- Two of these, joined end to end, hold a solder-wire needle beside a hot soldering tip. The user moves the needle in a plane and locks it there.
- Datum: an M3 thread in the iron's holder.
- The needle's clamp, with an M3 thread in its end, normally sits 11.7 mm to the left and 29.3 mm below. It must be adjustable from 25 to 35 mm away.
- The holder's face and the clamp's end lie in one plane. One link lies in front of it and the other behind.
- Screws are M3 with heads up to 5.7 mm.
- Load: 10 N of wire push at the needle.
- Flux spatter, and radiant heat from a tip at 380 °C about 57 mm away.
- 600 a year.

The normal distance between the two threads is 31.6 mm. Two links with 18 mm centres reach 36 mm, so at the normal place the middle joint stays bent and the needle can move both ways. The same flat piece serves in both positions.

Each link is a 3 mm strip with round ends, 9.5 mm wide, which supports the whole screw head and gives the joints a broad friction face. The holes are 3.4 mm. With 10 N on the full 35 mm reach, the stress beside a hole is about 8 MPa, so size follows the screws and not strength.

Stainless 304 stands flux and heat with no coating that could wear off where the joints rub. The links are laser-cut, which suits a flat shape with two holes, and deburred, because users handle them.

The model, in FreeCAD:

```python
"""Needle link."""

import FreeCAD as App
import Part
from FreeCAD import Vector

UP = Vector(0, 0, 1)
CLEAR = {2: 2.4, 3: 3.4, 4: 4.5, 5: 5.5, 6: 6.6, 8: 9, 10: 11}  # ISO 273 medium
NEEDLE_LINK = 18
NEEDLE_LINK_T = 3


def rods(d, spots, way, length):
    return [Part.makeCylinder(d / 2, length, spot, way) for spot in spots]


def drill(shape, d, spots, way, depth):
    return shape.cut(rods(d, spots, way, depth))


r = 9.5 / 2
outline = Part.Wire([
    Part.LineSegment(Vector(0, -r, 0), Vector(NEEDLE_LINK, -r, 0)).toShape(),
    Part.Arc(Vector(NEEDLE_LINK, -r, 0), Vector(NEEDLE_LINK + r, 0, 0), Vector(NEEDLE_LINK, r, 0)).toShape(),
    Part.LineSegment(Vector(NEEDLE_LINK, r, 0), Vector(0, r, 0)).toShape(),
    Part.Arc(Vector(0, r, 0), Vector(-r, 0, 0), Vector(0, -r, 0)).toShape(),
])
link = Part.Face(outline).extrude(UP * NEEDLE_LINK_T)
link = drill(link, CLEAR[3], [Vector(0, 0, 0), Vector(NEEDLE_LINK, 0, 0)], UP, NEEDLE_LINK_T)

result = link
Part.show(result)
```
